Once a year the shop needs this removable stern closure for a floating canister. It also carries the ballast. Depths run inward from the rear face of a stainless collar.

- Collar: 177 mm outside; bore 172.2 mm to 16 mm deep, then a lead-in to 170 mm H8 from 20 to 47 mm deep.
- Collar holes for six M5 screws, 8 mm deep, at 30 degrees from the top and every 60 degrees. A notch 6.2 mm wide and 13 mm deep at the top takes a 6 mm dowel.
- Two M12 studs, 12 mm below the axis and 24 mm to each side, carry up to 11 kg of weights. Their ends lie 56 mm deep.
- An M8 eye bolt on the axis, 36 mm high, must not stand proud. It takes 500 N along the axis or 300 N across.
- An M5 vent above the axis, shut by a sealing screw. Opened as the stern is raised, it lets air in while a swamped canister drains by its mouth.
- One O-ring, 3.53 mm cord, 158.3 mm bore, against 5 kPa of fresh water.
- Room: 75 mm inward, 6 mm aft.
- It must slide in the collar without galling.

Aluminium 6061 slides in a stainless bore without the galling of stainless on stainless, and anodising protects it. The form is round, so it is turned, with the seal seat and groove in one chucking.

The body is 169.6 mm across, 0.4 mm under the bore. The groove is 4.75 mm wide on a 164.2 mm floor and stretches the ring by about 4%. It starts 22 mm behind the inner face, so the nose is guided before the rubber enters. A 30 degree nose lifts the plug into place.

A 156 mm cup, open aft, sinks the eye bolt 12 mm below the outer face. Its floor is 5 mm thick, too thin for threads, so a 76 mm boss reaches 24 mm further in. The M12 and M8 holes end blind in it, and only the vent goes through.

The 5 mm flange seats on the collar. The six M5 threads run through 7.9 mm of rim behind the seal, so they can't leak into the canister. The dowel hole is reamed for a press fit.

The part in CadQuery (millimetres):

```python
"""Plug. z runs aft from the collar's rear face, so depths inward are negative; x points to the top."""

import cadquery as cq
from math import cos, radians, sin, tan

TUBE_D = 177
LENGTH = 1167  # mouth to the plug's outer face
TUBE_R = TUBE_D / 2
M5 = 5
M8 = 8
M12 = 12
M5_CORE = 4.2
M8_CORE = 6.8
M12_CORE = 10.2
BREAK = 0.5  # chamfer on turned edges
SEAL_BORE = 170  # H8
COLLAR_MOUTH_D = 172.2
KEY_IN = 9
KEY_HOLE = 5.97
PLUG_FLANGE = 5
PLUG_LEN = 48  # inside the collar
PLUG_PLAY = 0.4
PLUG_D = SEAL_BORE - PLUG_PLAY
PLUG_LAND_D, PLUG_LAND_LEN = COLLAR_MOUTH_D - PLUG_PLAY, 14
PLUG_NOSE, PLUG_NOSE_ANGLE, PLUG_STEP = 4, 30, 2  # the lead-in lifts the plug into the collar as the stack slides on the tube's floor
PLUG_CUP_D, PLUG_FLOOR, PLUG_CUP_R = 156, 5, 3
PLUG_SCREWS = 6
PLUG_SCREW_IN = 8
PLUG_SCREW_ANGLES = [30 + 360 / PLUG_SCREWS * k for k in range(PLUG_SCREWS)]
GROOVE_W, GROOVE_DEPTH = 4.75, 2.9
GROOVE_IN = 22  # the nose is in the seal bore before the O-ring enters the collar and passes its holes
GROOVE_D = SEAL_BORE - 2 * GROOVE_DEPTH
BOSS_D, BOSS_LEN, BOSS_ROOT, BOSS_THREAD, BOSS_DRILL = 76, 24, 3, 19, 22
EYE_THREAD, EYE_DRILL = 15.5, 19.5
VENT_RISE, VENT_THREAD = 27, 12
PLUG_AT = LENGTH - PLUG_FLANGE
PLUG_FACE_AT = PLUG_AT - PLUG_LEN
BOSS_AT = PLUG_FACE_AT - BOSS_LEN
STUD_DROP, STUD_PITCH = 12, 48
STUD_PLACES = [(-STUD_DROP, side * STUD_PITCH / 2) for side in (1, -1)]


def radial(station, angle, radius):
    """A place on a cylinder about z, with its own z pointing outward."""
    x, y = cos(radians(angle)), sin(radians(angle))
    return cq.Workplane(cq.Plane(origin=(radius * x, radius * y, station), xDir=(0, 0, -1), normal=(x, y, 0)))


def plug_outside():
    tip, boss, lead = BOSS_AT - PLUG_AT, BOSS_D / 2, PLUG_NOSE * tan(radians(PLUG_NOSE_ANGLE))
    return [(boss - BREAK, tip), (boss, tip + BREAK), (boss, -PLUG_LEN - BOSS_ROOT), (boss + BOSS_ROOT, -PLUG_LEN),
            (PLUG_D / 2 - lead, -PLUG_LEN), (PLUG_D / 2, PLUG_NOSE - PLUG_LEN), (PLUG_D / 2, -PLUG_LAND_LEN - PLUG_STEP), (PLUG_LAND_D / 2, -PLUG_LAND_LEN),
            (PLUG_LAND_D / 2, 0), (TUBE_R, 0), (TUBE_R, PLUG_FLANGE - 2 * BREAK), (TUBE_R - 2 * BREAK, PLUG_FLANGE)]


tip, floor, rim = BOSS_AT - PLUG_AT, PLUG_FLOOR - PLUG_LEN, TUBE_R - PLUG_CUP_D / 2
plug = (
    cq.Workplane("XZ")
    .polyline([(0, tip), *plug_outside(), (PLUG_CUP_D / 2 + BREAK, PLUG_FLANGE), (PLUG_CUP_D / 2, PLUG_FLANGE - BREAK), (PLUG_CUP_D / 2, floor), (0, floor)])
    .close()
    .revolve(360, (0, 0, 0), (0, 1, 0))
    .edges(cq.selectors.NearestToPointSelector((0, 0, floor)))
    .fillet(PLUG_CUP_R)
)
groove = cq.Workplane("XY", origin=(0, 0, GROOVE_IN - PLUG_LEN)).circle(SEAL_BORE / 2).circle(GROOVE_D / 2).extrude(GROOVE_W)
plug = plug.cut(groove)

studs = cq.Workplane("XY", origin=(0, 0, tip)).pushPoints(STUD_PLACES)
plug = plug.cut(studs.circle(M12 / 2).extrude(BOSS_THREAD))
plug = plug.cut(
    cq.Workplane("XY", origin=(0, 0, tip)).pushPoints(STUD_PLACES).circle(M12_CORE / 2).extrude(BOSS_DRILL)
)

eye = (0, 0, floor)
plug = plug.cut(cq.Workplane("XY", origin=eye).circle(M8 / 2).extrude(-EYE_THREAD))
plug = plug.cut(cq.Workplane("XY", origin=eye).circle(M8_CORE / 2).extrude(-EYE_DRILL))

vent = (VENT_RISE, 0, floor)
plug = plug.cut(cq.Workplane("XY", origin=vent).circle(M5 / 2).extrude(-VENT_THREAD))
plug = plug.cut(cq.Workplane("XY", origin=vent).circle(M5_CORE / 2).extrude(tip - floor - 1))

for angle in PLUG_SCREW_ANGLES:
    plug = plug.cut(radial(-PLUG_SCREW_IN, angle, TUBE_R).circle(M5 / 2).extrude(-(rim + 1)))
plug = plug.cut(radial(-KEY_IN, 0, TUBE_R).circle(KEY_HOLE / 2).extrude(-(rim + 1)))

result = plug
```
